- Job: one of two pieces that squeeze the end of a hinge sleeve on a drone's carbon arm tube, to back up the glue between them.
- Sleeve end: 65 mm outside, 22 mm long, over a 60 mm tube. Two slits, 5 mm wide and opposite each other, let it close.
- The squeeze must close both slits evenly.
- Load: rotor thrust bends the arm upward with 321 N m at this place; landings bend it downward, but less.
- The joint is made once and opened only for repair, with ordinary keys.
- Wet with pesticide and fertiliser; hosed daily.
- 16,000 a year, two to an arm.

The sleeve needs an even squeeze at two opposite slits, so I split the collar in the plane of the slits and put a screw at each. A gap of 1.5 mm between the halves leaves room to tighten.

Each half has one clearance hole and one M6 thread, 43 mm either side of the middle. Turned over, a half therefore mates with its own copy, and 16,000 pieces a year come from one pair of dies.

It is forged in 6061-T6, drilled, tapped and anodised. The bow is 4 mm thick round the 65 mm bore and 20 mm wide at the split, which keeps it on the 22 mm neck. The sides draft 1.5° to leave the die. The ears are 8 mm thick: an M6 × 16 screw passes one ear and the gap, and still has 16 − 8 − 1.5 = 6.5 mm of thread in the other.

Each ear meets the outside of the bow in a radius of 2 mm. A sharp inner corner forges badly, and the pull of the screws would start cracks there. The radius still clears the 10 mm screw heads by 1 mm.

The part in FreeCAD (millimetres):

```python
"""Collar half."""

import math
import FreeCAD as App
import Part
from FreeCAD import Vector

CLEAR = {3: 3.4, 4: 4.5, 5: 5.5, 6: 6.6, 8: 8.4}
NECK_D = 65
COLLAR_SCREW = 43


def slope(angle):
    return math.tan(math.radians(angle))


def oblong(w, h, r, y):
    """A rounded rectangle, w along x and h along z, at height y."""
    a, b = w / 2, h / 2
    k = r * (1 - math.sqrt(0.5))

    def p(x, z):
        return Vector(x, y, z)

    return Part.Wire([
        Part.LineSegment(p(r - a, -b), p(a - r, -b)).toShape(),
        Part.Arc(p(a - r, -b), p(a - k, k - b), p(a, r - b)).toShape(),
        Part.LineSegment(p(a, r - b), p(a, b - r)).toShape(),
        Part.Arc(p(a, b - r), p(a - k, b - k), p(a - r, b)).toShape(),
        Part.LineSegment(p(a - r, b), p(r - a, b)).toShape(),
        Part.Arc(p(r - a, b), p(k - a, b - k), p(-a, b - r)).toShape(),
        Part.LineSegment(p(-a, b - r), p(-a, r - b)).toShape(),
        Part.Arc(p(-a, r - b), p(k - a, k - b), p(r - a, -b)).toShape(),
    ])


COLLAR_L, COLLAR_GAP, COLLAR_EAR, COLLAR_FILLET = 20, 0.75, 8, 2


def collar_forging():
    start, across = Vector(-COLLAR_L, 0, 0), Vector(1, 0, 0)
    top = COLLAR_GAP + COLLAR_EAR
    bow = Part.makeCylinder(NECK_D / 2 + 4, 2 * COLLAR_L, start, across)
    ears = Part.makeBox(2 * COLLAR_L, top, 120, Vector(-COLLAR_L, 0, -60))
    collar = bow.fuse(ears).removeSplitter()
    corners = [
        e for e in collar.Edges
        if e.BoundBox.XLength > 2 * COLLAR_L - 0.01
        and abs(e.CenterOfMass.y - top) < 0.01
        and abs(e.CenterOfMass.z) < COLLAR_SCREW
    ]
    collar = collar.makeFillet(COLLAR_FILLET, corners)  # where the ears meet the bow

    inset = (40 - COLLAR_GAP) * slope(1.5)
    drafted = Part.makeLoft([
        oblong(COLLAR_L, 104, 6, COLLAR_GAP),
        oblong(COLLAR_L - 2 * inset, 104 - 2 * inset, 6 - inset, 40),
    ], True, True)
    collar = collar.common(drafted)
    return collar.cut(Part.makeCylinder(NECK_D / 2, 2 * COLLAR_L, start, across))


# threads are plain, at the major diameter
clearance = Part.makeCylinder(CLEAR[6] / 2, COLLAR_EAR + 1, Vector(0, COLLAR_GAP + COLLAR_EAR, COLLAR_SCREW), Vector(0, -1, 0))
thread = Part.makeCylinder(6 / 2, COLLAR_EAR + 2, Vector(0, COLLAR_GAP, -COLLAR_SCREW), Vector(0, 1, 0))

collar = collar_forging().cut([clearance, thread]).removeSplitter()

result = collar
Part.show(result)
```
